Design the -Y half of a prosthetic little finger's outer segment, split on its middle plane; 1,000 a year. Origin on the middle joint, X to the tip at 37 mm, Z to the palm.

It turns on a 4 mm sleeve inside a 9 mm channel of the inner segment, whose rounded ends have a 4.1 mm radius. A spring 7.8 mm across and 5.3 mm wide sits centrally on the sleeve. One of its legs bears on this half to open the finger; it ends at X 5.1, Z -1.8, 2.4 mm off the middle plane. A 2 mm thick strut pulls a 2 mm pin at X 5.3, Z 4.2, which this half must hold; in an overload both halves together see up to 1,450 N. Shoulders 2.9 to 4.5 mm off the middle plane, 3.7 mm behind the joint, must stop it at a bend of 12°.

The other half brings 1.4 mm screws at (8, -4), (20, -4.9) and (31, -2.2), reaching 3.5 mm in. A rubber pad covers the last 21 mm on the palm side and takes 32 N, or 44 N sideways.

The joint end is crowded, so it sets the shape. A tongue 1.6 mm thick lies from 2.8 to 4.4 mm off the middle plane: outside the spring, and 0.1 mm inside the channel's wall. Its heel meets the shoulder and stops the finger from bending backward.

A boss brings the plastic in beside the strut, so the 8 mm pin sits in 2.8 mm of it. With both halves that is 11.2 mm², or 129 MPa in an overload if they share it evenly. This is high for a plastic and needs a test. The pin's hole is 1.98 mm, a press fit.

I mould it in nylon with 30% glass, stiff enough for thin tongues. Walls are 1.4 mm where the inside is hollowed, but only about 0.7 mm is left between the hollow's front corner and the nail's scoop. The hollow must end 1.6 mm nearer the joint there before the mould is cut; the model still has it too long. The outer faces and the hollow have draft along the mould's opening. Round the joint the mould's halves meet on the tongue's inner face. From there the tongue's edge, the pin's boss and the spring's recess, up to 2.8 mm deep, have at least 0.5°, which takes 0.02 mm; straight, they would drag on the steel. The room for the inner segment's end widens outward, so between the tongue and the middle plane its wall would hook 0.07 mm over the core. There I cut it up to 0.12 mm wider, and it opens toward the middle plane. The pivot is reamed to 4.07 mm after moulding, so it turns freely. Three bosses have 1.1 mm pilots, 4.1 mm deep, in which the screws cut their own thread. The tip has a recess for the pad and a scoop shaped like a nail.

CAD program (CadQuery, mm):

```python
"""Short distal body."""

import math
import cadquery as cq

LINK_PIN = (5.3, 4.2)  # the strut's pin in this segment
PIVOT_D = 4
PIN_D = 2
PRESS = 0.02
TONGUE_BORE = PIVOT_D + 0.07
LINK_PIN_SEAT, LINK_BOSS_D = PIN_D - PRESS, 5.2  # tight in a segment's body
EAR_R = 4.1
LINK_T = 2
TONGUE, TONGUE_GAP, SKIN_WALL = 4.4, 2.8, 1.4
TONGUE_HEEL = (-3.8, -3.8, 0.8)
TONGUE_OUTLINE = [(0, 0, 3.9), TONGUE_HEEL, (2, -3, 2), (8, -1, 2), (*LINK_PIN, 3)]
SPRING_ROOM = [(-0.3, 0, 4.3), (5.1, -1.5, 0.6), (7.6, 2.4, 1.4), (10, 9, 1), (0, 9, 1)]  # for spring and link in the distal segment
JOINT_ROOM = [(0, 0, EAR_R + 0.35), (13, 7, 1), (8, 14, 1), (-9, 8, 1), (-9, -3.6, 1)]  # for the proximal segment
JOINT_DRAFT = 0.5  # both ways from the tongue's inner face, where the mould's halves meet
FACET = [(7, 3.7, 1), (21, 5.9, 1), (14, 12, 1)]  # the flat on the palm side of a distal segment's root
NAIL = [(-10.5, -8.4, 3), (-10, -14, 1), (2, -14, 1), (2, -4, 1)]  # the scoop that shapes a nail, from the fingertip
SMALL_PILOT = 1.1


def section(x, z0, z1, w, mid, slope, n=2.6):
    """The outline across X at x: z0 to z1 high at y = mid, from there to y = -w. n: 2 an ellipse, 3 full, 6 nearly square. It leans in from mid by slope, the draft."""
    z, half, wide = (z0 + z1) / 2, (z1 - z0) / 2, w + mid
    lean = min(slope * wide, 0.6 * half)
    turns = [k * math.pi / 400 for k in range(401)]
    rise = [abs(math.sin(t)) ** (2 / n) if 0 < k < 400 else 0 for k, t in enumerate(turns)]
    fine = [cq.Vector(x, mid - wide * r, z + (half - lean * r) * math.copysign(abs(math.cos(t)) ** (2 / n), math.cos(t))) for t, r in zip(turns, rise)]
    run = [0]
    for a, b in zip(fine, fine[1:]):
        run.append(run[-1] + (b - a).Length)
    points = [fine[0]]
    for k in range(1, 12):
        s = run[-1] * k / 12
        i = sum(r <= s for r in run) - 1
        points.append(fine[i] + (fine[i + 1] - fine[i]) * ((s - run[i]) / (run[i + 1] - run[i])))
    points.append(fine[-1])
    ways = [cq.Vector(0, -way * wide, -lean).normalized() * (run[-1] / 12) for way in (1, -1)]
    curve = cq.Edge.makeSpline(points, tangents=ways, parameters=list(range(13)), scale=False)
    return cq.Wire.assembleEdges([curve, cq.Edge.makeLine(points[-1], points[0])])


def rounded(s, depth):
    """Rows that close the end s over depth with a dome."""
    x, z0, z1, w = s
    z = (z0 + z1) / 2
    return [
        (x - depth * (1 - math.sqrt(1 - f * f)), z + (z0 - z) * f, z + (z1 - z) * f, w * f)
        for f in (1, 0.99, 0.97, 0.93, 0.87, 0.8, 0.7, 0.6, 0.5, 0.4, 0.3, 0.2, 0.12)
    ]


def even(rows):
    """Rows at even steps, on curves that pass through the given ones and never overshoot them: a loft through uneven sections bulges."""
    steps = [math.hypot(b[0] - a[0], max(abs(v - u) for u, v in zip(a[1:], b[1:]))) for a, b in zip(rows, rows[1:])]
    rates = [[(v - u) / h for u, v in zip(a, b)] for a, b, h in zip(rows, rows[1:], steps)]
    slopes = [rates[0], *([2 * p * q / (p + q) if p * q > 0 else 0 for p, q in zip(a, b)] for a, b in zip(rates, rates[1:])), rates[-1]]
    out, count = [], min(max(round(sum(steps) / 15), 20), 40)
    for i in range(count):
        s, k = i * sum(steps) / (count - 1), 0
        while k < len(steps) - 1 and s > steps[k]:
            s, k = s - steps[k], k + 1
        t, h = s / steps[k], steps[k]
        out.append(tuple(
            (1 + 2 * t) * (1 - t) ** 2 * a + t * (1 - t) ** 2 * h * p + t * t * (3 - 2 * t) * b + t * t * (t - 1) * h * q
            for a, b, p, q in zip(rows[k], rows[k + 1], slopes[k], slopes[k + 1])
        ))
    return out


def limb(rows, wall=0.0, end=5, past=1.0, draft=1.5):
    """The half on -Y of a digit's body from rows (x, z0, z1, half width), parted in its middle plane.
    With wall: the room inside."""
    if wall:
        inner = []
        for k, (x, *sizes) in enumerate(rows):
            a, b = rows[max(k - 1, 0)], rows[min(k + 1, len(rows) - 1)]
            z0, z1, w = (wall * math.hypot(1, (b[i] - a[i]) / (b[0] - a[0])) for i in (1, 2, 3))
            inner.append((x, sizes[0] + z0, sizes[1] - z1, sizes[2] - w))
        inner[0] = (inner[0][0] - past, *inner[0][1:])
        inner[-1] = (inner[-1][0] - wall, *inner[-1][1:])
        rows = inner
    rows = even(rows[:-1] + rounded(rows[-1], max(end - wall, 1)))
    sections = []
    for k, r in enumerate(rows):
        a, b = rows[max(k - 1, 0)], rows[min(k + 1, len(rows) - 1)]
        steep = min(math.hypot(1, max(abs(b[1] - a[1]), abs(b[2] - a[2])) / (b[0] - a[0])), 4)
        sections.append(section(*r, 1 if wall else 0, math.tan(math.radians(draft)) * steep))
    return cq.Workplane(obj=cq.Solid.makeLoft(sections))


def polar(c, r, angle):
    return c[0] + r * math.cos(math.radians(angle)), c[1] + r * math.sin(math.radians(angle))


def heading(a, b):
    return math.degrees(math.atan2(b[1] - a[1], b[0] - a[0]))


def banded(circles, y, grow=0.0):
    """The band drawn anticlockwise round circles (x, z, r) at y; a negative r is a hollow."""
    circles, runs = [(x, z, r + grow) for x, z, r in circles], []
    for a, b in zip(circles, circles[1:] + circles[:1]):
        way = heading(a, b) - 90 + math.degrees(math.asin((a[2] - b[2]) / math.dist(a[:2], b[:2])))
        runs.append((way, polar(a, a[2], way), polar(b, b[2], way)))
    outline = cq.Workplane("XZ", origin=(0, y, 0)).moveTo(*runs[-1][2])
    for k, (c, (way, start, end)) in enumerate(zip(circles, runs)):
        before = runs[k - 1][0]
        turn = (way - before) % 360 if c[2] > 0 else -((before - way) % 360)
        outline = outline.threePointArc(polar(c, c[2], before + turn / 2), start).lineTo(*end)
    return outline.close().val()


def drafted(circles, y0, y1, draft=1.5):
    """A side view round circles that widens by its draft from y0 to y1."""
    grow = abs(y1 - y0) * math.tan(math.radians(draft))
    return cq.Workplane(obj=cq.Solid.makeLoft([banded(circles, y0), banded(circles, y1, grow)], True))


def rod(at, d, length, d_end):
    return cq.Workplane(obj=cq.Solid.makeCone(d / 2, d_end / 2, length, cq.Vector(*at), cq.Vector(0, -1, 0)))


tip = 37
rows = [
    (-3, -5.6, 4.6, 6.1),
    (6, -7.5, 5.2, 6.3),
    (tip - 25, -9, 3.4, 6.2),
    (tip - 21, -9.1, 1.8, 6),
    (tip - 13, -6.9, 3, 5.9),
    (tip, -4.5, 4, 5.3),
]
distal_screws = [(8, -4), (tip - 17, -4.9), (tip - 6, -2.2)]
pad_seat = [(tip - 17.5, 1.6, 4), (tip + 4, 6.2, 4), (tip - 16, 12, 4)]

room = limb(rows, SKIN_WALL).intersect(
    drafted([(10, -12, 1), (tip - 20, -12, 1), (tip - 11.5, -3.3, 0.65), (tip - 17.5, 1.6, -5.4), (tip - 24, 0.8, 0.5), (11.6, 0.8, 0.5), (10, -3, 1)], 2, -8, -1)
)

half = (
    limb(rows)
    .cut(drafted(JOINT_ROOM, 1, -8))
    .cut(drafted(FACET, 1, -8))
    .union(drafted(TONGUE_OUTLINE, -TONGUE_GAP, -TONGUE, -JOINT_DRAFT))
)
for recess in (SPRING_ROOM, [(x, z, r + 0.12) for x, z, r in JOINT_ROOM]):  # the second clears the outward draft of the joint's room
    half = half.cut(drafted(recess, -TONGUE_GAP, 1, JOINT_DRAFT))
half = half.union(
    rod((LINK_PIN[0], -(LINK_T / 2 + 0.2), LINK_PIN[1]), LINK_BOSS_D - 0.04, TONGUE_GAP - LINK_T / 2, LINK_BOSS_D)
).cut(room)

# The screws cut their thread in this half
inside = limb(rows, SKIN_WALL / 2)
for x, z in distal_screws:
    half = half.union(rod((x, 0, z), 4.2, 12, 4.7).intersect(inside))
    half = half.cut(cq.Workplane("XZ").moveTo(x, z).circle(SMALL_PILOT / 2).extrude(4.1))

half = (
    half.cut(drafted(pad_seat, 1, -8, 0.7))
    .cut(drafted([(tip + x, z, r) for x, z, r in NAIL], 1, -8))
    .cut(cq.Workplane("XZ").circle(TONGUE_BORE / 2).extrude(20, both=True))
    .cut(cq.Workplane("XZ").moveTo(*LINK_PIN).circle(LINK_PIN_SEAT / 2).extrude(TONGUE))
)

result = half
```
